- Underside of a 1.24 kg quadcopter; carries everything and stands on the ground. 5,000 a year.
- Datum: disc centre at ground; x right, y back, z up, mm.
- Four ducts at (±91, ±91), 131.7 outside, flanges at z 57.5, centred by their motor carriers. Exhaust must escape under the rim.
- Carriers, 5.5 N up each: three screws 120° apart, the first 4.3° anticlockwise of inboard, 72.7 from the duct's axis, z 67.4.
- Upper shell, screwed from below: (±85, 0), (±190, 0), (±168, ±70), (±62, ±184), z 78. It may shrink differently.
- Tray: x ±24, y −60, 12, 122, z 63.5.
- Drive board: (±70.5, ±13), z 80.7.
- Camera ring: (±34, −153), z 75; notch 84 wide, back to y −162.
- Edge band: radius 225, from z 45 up; screws (±154.7, ±149.4).
- Battery hatch: 37 × 171, from y −27.
- Antennas, range finder, USB socket: screwed inside.
- Rubber feet, 2.5 thick: pushed into 6 mm holes in the legs, which end at z 2.5.

The shell must carry many fixings at different heights and still be light, so it is one injection moulding in polypropylene with a 1.5 mm wall, drawn along z.

Two troughs with their roof at z 56 take the exhaust. Four hollow legs, 12 mm across at the foot and widening upward by 3° a side, hold the rim 33 mm off the ground so that the air gets out. The duct holes are 133.2 mm, 0.75 mm clear all round, because the carriers do the centring.

Each tower for the upper shell is cored from below to 5.6 mm. That keeps its wall near 1.2 mm and lets the screw's head in. Only the towers at (±85, 0) have locating cups. The others have plain 3.4 mm holes round 2.5 mm screws, which absorb unequal shrinkage.

Thin ribs along the rim reach 3 mm up behind the edge band and back it against a hand's grip.

The part in CadQuery (millimetres):

```python
"""Lower shell."""

import math
import cadquery as cq

DISC_R = 225
LOWER_WALL = 1.5
RIM_LOW = 12  # width of the rim's rounding
BELLY, KEEL, FLOOR = 33, 39, 56  # the underside at the rim, at the keel and round the ducts
KEEL_Y, KEEL_FLAT = 18, 128  # middle and radius of the keel's flat
LEGS = [(172, -56), (-172, -56), (0, -124), (0, 188)]  # hollow cones that let the exhaust out under the rim and keep the camera off the ground
LEG_D, LEG_TAPER, FOOT_H, FOOT_HOLE = 12, 3, 2.5, 6
BAND_LOW, BAND_DRAFT = 45, 0.55
BAND_WALL = 1.4
TIP_X, TIP_Y, TIP_LOW, TIP_R = 43, -220, 56, 6.5  # the band at a cheek's tip
NOTCH_HALF, NOTCH_Y, NOTCH_R, NOTCH_EDGE = 42, -162, 9, 9
BAND_SLEEVES = (-44, 44)
SLEEVE_R = 215
NIBS, NIB_W, NIB_DEEP, NIB_RISE, NIB_LEAD = range(-64, 90, 8), 0.8, 3.2, 3, 1.6  # ribs in both shells that back the band against a hand's grip
TROUGH = ([(19.8, 0), (19.8, 45), (19.8, 85), (21, 116), (32, 146), (59, 166), (96, 174), (133, 163), (162, 137), (186, 102), (205, 54), (212, 0)],
          [(24.8, 0), (24.8, 45), (23.8, 85), (27.5, 115), (41, 139), (63, 154), (94, 159.5), (126, 150), (149, 128), (172, 95), (189, 50), (195, 0)])
DUCT = 91
ROTORS = [("front right", DUCT, -DUCT, 135), ("rear right", DUCT, DUCT, 225),
          ("rear left", -DUCT, DUCT, 315), ("front left", -DUCT, -DUCT, 45)]
OUTLET_D = 133.2  # the lower shell's holes clear the liners, which the struts centre
STRUTS = (0, 120, 240)
STRUT_TOP = 69
STRUT_ROOF = 1.6
STRUT_SCREW = (72.5, 5.5)  # along and beside a strut
AXIS_Z = 65
COLLAR_R = 28.5
COLLAR_BACK = -149
MEET, TOWER_D = 78, 8  # where the towers of the lower shell meet the bosses of the upper
SHELL_SCREWS = [(s * x, y) for s in (1, -1) for x, y in ((85, 0), (190, 0), (168, 70), (168, -70), (62, 184), (62, -184))]
SHELL_CUPS = [p for p in SHELL_SCREWS if math.hypot(*p) < 100]  # only these two locate the shells; the others leave room for unequal shrinkage
COLLAR_SCREWS, COLLAR_LUG = [(34, -153), (-34, -153)], 3
BATTERY = (34, 114, 33)
BATTERY_Y = 22
BATTERY_PLAY = 1.5
BAY_HALF, BAY_FRONT, BAY_BACK = BATTERY[0] / 2 + BATTERY_PLAY, -27, BATTERY_Y + BATTERY[1] + 8
DOOR_SLIDE = 3
TONGUE_HALF = 11
TONGUE_T = 2
HOOK_Y = -37
LATCH_Y = -59
LATCH_HOLE = 6
TRAY_LOW = 63.5
TRAY_LUGS = (-60, 12, 122)
TRAY_SCREWS = [(s * 24, y) for s in (1, -1) for y in TRAY_LUGS]
DRIVE_Z = 80.7
DRIVE_SCREWS = [(x * 70.5, y * 13) for x in (1, -1) for y in (1, -1)]  # they hold its ends, which would otherwise ring at the rotors' speed
RANGER_Y = -90
RANGER_SCREWS = [(9, 0), (-9, 0)]
RANGER_Z = KEEL + 7.6
RANGER_HOLE = 8
USB_X, USB_Z, USB_HOLES, USB_SHELL = 112, FLOOR + 7.6, [(0, 10), (0, -10)], (8.9, 3.2)  # a USB-C socket looks down through the right trough's roof
ANTENNA_X, ANTENNA_Z, ANTENNA_TURN, ANTENNA_HOLES = 160, FLOOR + 7.6, 45, [(0, 18), (0, -18)]  # the two dipoles lie square to each other
AIR_SLOTS = [(s * x, 0) for s in (1, -1) for x in range(36, 61, 6)]
PILOT = 1.7
BOSS = 4.4


def block(x0, x1, y0, y1, z0, z1):
    return cq.Solid.makeBox(x1 - x0, y1 - y0, z1 - z0, cq.Vector(x0, y0, z0))


def post(d, z0, z1, at=(0, 0), draft=0.0):
    """A round post or pin, d across at z0, that narrows toward z1 by its draft."""
    end_r = d / 2 - abs(z1 - z0) * math.tan(math.radians(draft))
    (low, low_r), (top, top_r) = sorted([(z0, d / 2), (z1, end_r)])
    if not draft:
        return cq.Solid.makeCylinder(d / 2, top - low, cq.Vector(*at, low))
    return cq.Solid.makeCone(low_r, top_r, top - low, cq.Vector(*at, low))


def pilot(z0, z1, at):
    """A deep cored hole for a 2.2 screw, with its mouth at z0."""
    return post(PILOT + 0.1, z0, z1, at, 0.65)


def polar(r, angle):
    return r * math.cos(math.radians(angle)), r * math.sin(math.radians(angle))


def turned(x, y, angle):
    """A point turned about the origin."""
    c, s = polar(1, angle)
    return x * c - y * s, x * s + y * c


def least(a, b, blend):
    """The smaller of two heights, with the corner between them rounded."""
    return min(a, b) - (max(blend - abs(a - b), 0) / blend) ** 3 * blend / 6


def most(a, b, blend):
    return -least(-a, -b, blend)


def ease(s):
    s = min(max(s, 0), 1)
    return s * s * (3 - 2 * s)


SEAM_SLOPE = (0.25, 0.08)  # the slope on which the band narrows toward a cheek's tip


def seam(x, y, blend):
    """Height of the band's edge."""
    return most(BAND_LOW, TIP_LOW - (x - TIP_X) * SEAM_SLOPE[0] - (y - TIP_Y) * SEAM_SLOPE[1], blend)


def crown(x, y):
    """The belly, before the edges are rounded."""
    return most(KEEL + (BELLY - KEEL) * ease((math.hypot(x, y - KEEL_Y) - KEEL_FLAT) / 40), BELLY - 0.55 * (y + 199), 6)


def inside(x, y):
    """0 on the outline of disc and notch, 1 where the edge's rounding ends."""
    qx, qy = abs(x) - NOTCH_HALF + NOTCH_R, y - NOTCH_Y + NOTCH_R
    notch = math.hypot(max(qx, 0), max(qy, 0)) + min(max(qx, qy), 0) - NOTCH_R
    rim = max(least(RIM_LOW, 10 + 0.3 * (y - TIP_Y), 6), 5)
    return least((DISC_R + 0.2 - math.hypot(x, y)) / rim, notch / NOTCH_EDGE, 1.5)


def height(x, y):
    """The skin: a quarter ellipse from 3 behind the band's edge to the crown."""
    edge, t = seam(most(abs(x), 20, 20), y, 3) + 3, min(max(inside(x, y), 0), 1)
    return edge + (crown(x, y) - edge) * math.sqrt(1 - (1 - t) ** 2)


def offset_rows(rows, by, closed=False):
    """Rows of points on a surface, moved along its normal."""
    def normal(i, j):
        row, n = rows[i], len(rows[i])
        along = row[(j + 1) % n] - row[j - 1] if closed else row[min(j + 1, n - 1)] - row[max(j - 1, 0)]
        return (rows[min(i + 1, len(rows) - 1)][j] - rows[max(i - 1, 0)][j]).cross(along).normalized()
    return [[p + normal(i, j) * by for j, p in enumerate(row)] for i, row in enumerate(rows)] if by else rows


def skin_rows(count=130, points=100, pivot=260):
    """Upright sections that fan out from a point before the notch, each from outline to outline."""
    rows = []
    for i in range(count + 1):
        angle = math.asin((DISC_R + 0.2) / pivot) * math.sin(math.radians(89.3) * (2 * i / count - 1))
        spot = lambda s: (s * math.sin(angle), s * math.cos(angle) - pivot)
        ends = []
        for out in (0, 2 * pivot):
            within = pivot * math.cos(angle)
            for _ in range(40):
                half = (within + out) / 2
                within, out = (half, out) if inside(*spot(half)) > 0 else (within, half)
            ends.append(within)
        spots = [spot(ends[0] + (ends[1] - ends[0]) * (1 - math.cos(math.pi * j / points)) / 2) for j in range(points + 1)]
        rows.append([cq.Vector(x, y, height(x, y)) for x, y in spots])
    return rows


def notched_disc(inset, z0, z1):
    """The disc with its notch, between two heights."""
    notch = (
        cq.Workplane("XY", origin=(0, NOTCH_Y - 50, z0))
        .rect(2 * (NOTCH_HALF + inset), 100 + 2 * inset)
        .extrude(z1 - z0)
        .edges("|Z")
        .fillet(NOTCH_R + inset)
    )
    return (
        cq.Workplane("XY", origin=(0, 0, z0))
        .circle(DISC_R - inset)
        .extrude(z1 - z0)
        .cut(notch)
        .edges("|Z")
        .edges(cq.selectors.BoxSelector((-100, -250, z0 - 1), (100, -200, z1 + 1)))
        .fillet(TIP_R - inset)
        .val()
    )


def past_seam(more=0.0):
    """All that lies below the band's bottom edge, and so much more."""
    level = BAND_LOW + more
    slope = cq.Plane(origin=(TIP_X, TIP_Y, TIP_LOW), normal=(-SEAM_SLOPE[0], -SEAM_SLOPE[1], -1))
    below = cq.Workplane(slope).workplane(offset=-more).rect(1200, 1200).extrude(200).val()
    wedge = block(0, 260, -260, 0, level, level + 40).intersect(below)
    return block(-260, 260, -260, 260, level - 60, level).fuse(wedge, wedge.mirror("YZ"))


def arch(inset=0.0):
    """The way through the notch's back wall for the gimbal's collar."""
    back = COLLAR_BACK + 1 - inset
    return cq.Solid.makeCylinder(COLLAR_R + 0.1 - inset / 2, back - (NOTCH_Y - 8), cq.Vector(0, back, AXIS_Z), cq.Vector(0, -1, 0))


def half_disc(inset):
    """The plain lower half of the disc, or the room in it."""
    face = cq.Face.makeSplineApprox(offset_rows(skin_rows(), inset), tol=0.12, minDeg=3)
    # the troughs and towers rise past the seam
    stock = past_seam(inset / 2).fuse(notched_disc(4 - inset, KEEL, MEET + 9 + inset))
    return min(stock.cut(arch(inset)).Solids()[0].split(face).Solids(), key=lambda s: s.Volume())


def cutter(rings, inset, floor_z):
    """A solid lofted through rings, from a flat floor to a brim just outside the skin, and straight on from there."""
    rings = offset_rows(rings, inset, closed=True)
    rings = [[cq.Vector(p.x, p.y, floor_z) for p in rings[0]], *rings[1:], [cq.Vector(p.x, p.y, BELLY - 10) for p in rings[-1]]]
    wires = [cq.Wire.assembleEdges([cq.Edge.makeSpline(ring, periodic=True, parameters=list(range(len(ring) + 1)))]) for ring in rings]
    lofts = [cq.Solid.makeLoft(wires[:-1]), cq.Solid.makeLoft(wires[-2:], True)]
    sides = [face for loft in lofts for face in loft.Faces() if face.geomType() != "PLANE"]
    ends = [cq.Face.makeFromWires(wire) for wire in (wires[0], wires[-1])]
    return cq.Solid.makeSolid(cq.Shell.makeShell([ends[0], *sides, ends[1]]))


def recess(brim, floor, floor_z, inset, turn):
    """A hollow with rounded edges, from half its outline at the brim and at the floor."""
    def outline(half):
        whole = half + [(u, -v) for u, v in half[-2:0:-1]]
        whole = [q for a, b, c, d in zip(whole[-1:] + whole, whole, whole[1:] + whole, whole[2:] + whole)
                 for q in (b, tuple((9 * (b[i] + c[i]) - a[i] - d[i]) / 16 for i in (0, 1)))]
        return [cq.Vector(*turned(u, v, turn), 0) for u, v in whole[::-1]]
    rings = []
    for s in (k / 8 for k in range(9)):
        out, rise = s + 0.07 * math.sin(2 * math.pi * s), 0.06 * s + 0.94 * ease(s)
        spots = [a + (b - a) * out for a, b in zip(outline(floor), outline(brim))]
        rings.append([cq.Vector(p.x, p.y, floor_z + (height(p.x, p.y) - 0.3 - floor_z) * rise) for p in spots])
    return cutter(rings, inset, floor_z + inset)


def lower_body(inset):
    legs = [post(LEG_D - 2 * inset, FOOT_H + inset, FLOOR + 3, p, -LEG_TAPER) for p in LEGS]
    return half_disc(inset).cut(*[recess(*TROUGH, FLOOR, inset, turn) for turn in (0, 180)]).fuse(*legs)


ANTENNA_SCREWS = [(s * ANTENNA_X + x, y) for s in (1, -1) for x, y in [turned(*hole, s * ANTENNA_TURN) for hole in ANTENNA_HOLES]]
STRUT_SCREWS = [(x + u, y + v) for _, x, y, way in ROTORS for u, v in [turned(*STRUT_SCREW, way + a) for a in STRUTS]]
BAND_SCREWS = [polar(SLEEVE_R, turn) for a in BAND_SLEEVES for turn in (a, 180 - a)]


def band_radius(z):
    return DISC_R + 0.35 - (z - BAND_LOW + 5) * math.tan(math.radians(BAND_DRAFT))


def nib(*sections):
    """A tapered rib through two level rectangles, each given by its ends, half its width and its height."""
    return cq.Solid.makeLoft([cq.Wire.makePolygon([cq.Vector(x0, -w, z), cq.Vector(x1, -w, z), cq.Vector(x1, w, z), cq.Vector(x0, w, z)], close=True)
                              for x0, x1, w, z in sections], True)


def band_nibs():
    """The nibs' roots in a shell's rim, and their tips, which reach behind the band with a lead-in."""
    z = BAND_LOW
    r, w = band_radius(z) - BAND_WALL - 0.15, NIB_W / 2
    e = 14 * math.tan(math.radians(0.55))
    root = nib((r - NIB_DEEP, DISC_R + 1, w, z), (r - NIB_DEEP - e, DISC_R + 1 + e, w + e, z - 14))
    tip = nib((r - NIB_DEEP, r, w, z), (r - NIB_DEEP + 0.03, r - NIB_LEAD, w - 0.03, z + NIB_RISE))
    return [[part.moved(cq.Location(cq.Vector(0, 0, 0), cq.Vector(0, 0, 1), turn)) for a in NIBS for turn in (a, 180 - a)]
            for part in (root, tip)]


POSTS = [(p, MEET - COLLAR_LUG, 5.5, 2.1) for p in COLLAR_SCREWS] + [(p, DRIVE_Z, BOSS, PILOT + 0.1) for p in DRIVE_SCREWS]
POST_BOSS = 8.5


def hook_window():
    """The door's front hook rises through it, and slides back over the bar between it and the bay."""
    return block(-TONGUE_HALF - 0.3, TONGUE_HALF + 0.3, HOOK_Y - TONGUE_T - DOOR_SLIDE - 0.3, HOOK_Y + 0.2, KEEL - 1, KEEL + LOWER_WALL + 0.6)


bosses = [post(TOWER_D, MEET + 2 * (p in SHELL_CUPS), 0, p, -0.5) for p in SHELL_SCREWS]
for spots, top in ((STRUT_SCREWS, STRUT_TOP - STRUT_ROOF), (TRAY_SCREWS, TRAY_LOW), (ANTENNA_SCREWS, ANTENNA_Z), (BAND_SCREWS, BAND_LOW),
                   ([(x, RANGER_Y) for x, _ in RANGER_SCREWS], RANGER_Z), ([(USB_X, y) for _, y in USB_HOLES], USB_Z)):
    bosses += [post(BOSS, top, 0, p, -0.5).cut(pilot(top, top - 14, p)) for p in spots]
for p, top, boss, hole in POSTS:
    bosses.append(post(boss + 2.6, top - POST_BOSS, 0, p, -0.5).fuse(post(boss, top, top - POST_BOSS - 0.5, p, -0.7).cut(post(hole, top, top - POST_BOSS + 0.4, p, 0.65))))

holes = [post(5.6, MEET - 1.4, 0, p, -0.5) for p in SHELL_SCREWS] + [post(3.4, MEET - 2, MEET + 1, p) for p in SHELL_SCREWS]
holes += [post(5.9, MEET, MEET + 3, p, -10) for p in SHELL_CUPS] + [post(boss - 0.1, top - POST_BOSS - 1.3, 0, p, -0.5) for p, top, boss, _ in POSTS]
holes += [post(OUTLET_D, FLOOR - 0.4, FLOOR + 3, (x, y)) for _, x, y, _ in ROTORS]
air_slots = cq.Workplane("XY", origin=(0, 0, FLOOR - 1)).pushPoints(AIR_SLOTS).slot2D(26, 2.4, 90).extrude(4)
usb_slot = cq.Workplane("XY", origin=(USB_X, 0, FLOOR - 1)).slot2D(USB_SHELL[0] + 0.6, USB_SHELL[1] + 0.6, 90).extrude(4)
holes += air_slots.solids().vals() + usb_slot.solids().vals()
holes += [post(FOOT_HOLE, 0, FOOT_H + 2, p) for p in LEGS] + [post(d, 0, KEEL + 3, (0, y)) for d, y in ((LATCH_HOLE, LATCH_Y), (RANGER_HOLE, RANGER_Y))]
bay = (
    cq.Workplane("XY", origin=(0, (BAY_FRONT + BAY_BACK) / 2, KEEL - 1))
    .rect(2 * BAY_HALF, BAY_BACK - BAY_FRONT)
    .extrude(LOWER_WALL + 1.6)
    .edges("|Z")
    .fillet(3)
)
holes += bay.solids().vals() + [hook_window()]

roots, tips = band_nibs()
shell = (
    cq.Workplane(obj=lower_body(0).cut(lower_body(LOWER_WALL).cut(*bosses, *roots)))
    .clean()
    .union(cq.Workplane("XY").newObject(tips))
    .cut(cq.Workplane("XY").newObject(holes))
)

result = shell
```
